Two parallel rods come out of a cylinder's front face and must move as one. This part ties them together.

Take the piston rod as the origin. It is 3.96 mm across, hollow and smooth. The guide rod is 2.96 mm across and stands at x = -8.8 mm. The cylinder's face is 24 mm along x and 15 mm along y, centred on the piston rod; stay inside that outline. Along the rods there is room from the face up to a nut at 12 mm. Keep a gap to the face when retracted, which the fitter must be able to set.

The joint passes a twist of 0.02 N m from one rod to the other. It must not mark the piston rod, which slides through a seal when stripped for service. Both rods must be removable, with screws reached from the sides. Dry indoor air; 6,000 pieces yearly.

The piston rod may not be marked and its gap must be adjustable, so it is clamped all round in a slit hole. The guide rod has no such limits and takes a simple set screw.

The plate is milled from 6061-T6, 22 x 12 x 8 mm, which leaves 1 mm to the cylinder and 3 mm to the nut. Both holes, 4 and 3 mm, are reamed in one set-up to keep the rods parallel. The 1 mm slit is cut last.

The slit runs 5.5 mm past the rod's centre, so the jaws can bend, and stops 1.8 mm short of the guide hole. An M3 screw crosses it at x = 4 mm, its head sunk 3.2 mm deep in the front jaw. With friction of 0.15, the twist needs only 20 / (0.15 x 4) = 33 N of grip, far less than an M3 gives.

The set screw enters from the opposite side. Black anodising finishes the plate.

The part in CadQuery (millimetres):

```python
"""Plate. Clamps the piston rod and carries the guide rod.

The piston rod's axis is z; z = 0 is the plate's face toward the cylinder, 1 mm from it when retracted.
"""

import cadquery as cq

ROD_D = 4
LEAD = 0.3  # lead-in at both ends of the rods' holes
EDGE = 0.2  # broken edges
M3 = 3
M3_CORE = 2.5
GUIDE_X = -8.8
GUIDE_D = 3
PLATE_L, PLATE_W, PLATE_H = 22, 12, 8
PLATE_LEFT = -11.5
PLATE_EDGE = 0.3
SLIT_W = 1
SLIT_END = -5.5  # runs past the rod so that the jaws can close
CLAMP_X, CLAMP_CBORE_D, CLAMP_CBORE_DEPTH = 4, 6, 3.2
CLAMP_HOLE_D = 3.2
SET_THREAD, SET_DRILL = 6.3, 7.1  # in the back face
FRONT = cq.Plane(origin=(0, -PLATE_W / 2, PLATE_H / 2), xDir=(1, 0, 0), normal=(0, -1, 0))
BACK = cq.Plane(origin=(0, PLATE_W / 2, PLATE_H / 2), xDir=(1, 0, 0), normal=(0, 1, 0))

plate = (
    cq.Workplane("XY")
    .box(PLATE_L, PLATE_W, PLATE_H, centered=(False, True, False))
    .translate((PLATE_LEFT, 0, 0))
    .edges("#Z")
    .chamfer(PLATE_EDGE)
)
for face in (">Z", "<Z"):
    plate = (
        plate.faces(face)
        .workplane(origin=(0, 0, 0))
        .pushPoints([(0, 0)])
        .cskHole(ROD_D, ROD_D + 2 * LEAD, 90, PLATE_H)
        .pushPoints([(GUIDE_X, 0)])
        .cskHole(GUIDE_D, GUIDE_D + 2 * LEAD, 90, PLATE_H)
    )

# Clamp: the screw is clear in the front jaw
plate = (
    plate.copyWorkplane(cq.Workplane(FRONT))
    .pushPoints([(CLAMP_X, 0)])
    .cboreHole(CLAMP_HOLE_D, CLAMP_CBORE_D, CLAMP_CBORE_DEPTH, PLATE_W / 2)
)
slit = (
    cq.Workplane("XY")
    .box(PLATE_L, SLIT_W, PLATE_H, centered=(False, True, False))
    .translate((SLIT_END, 0, 0))
)
plate = plate.cut(slit)

# Threads in the back face: the clamp screw's and the guide rod's set screw's
plate = (
    plate.copyWorkplane(cq.Workplane(BACK))
    .pushPoints([(CLAMP_X, 0)])
    .cskHole(M3, M3 + 2 * EDGE, 90, PLATE_W / 2)
    .pushPoints([(GUIDE_X, 0)])
    .cskHole(M3, M3 + 2 * EDGE, 90, SET_THREAD)
    .pushPoints([(GUIDE_X, 0)])
    .hole(M3_CORE, SET_DRILL)
)

result = plate
```
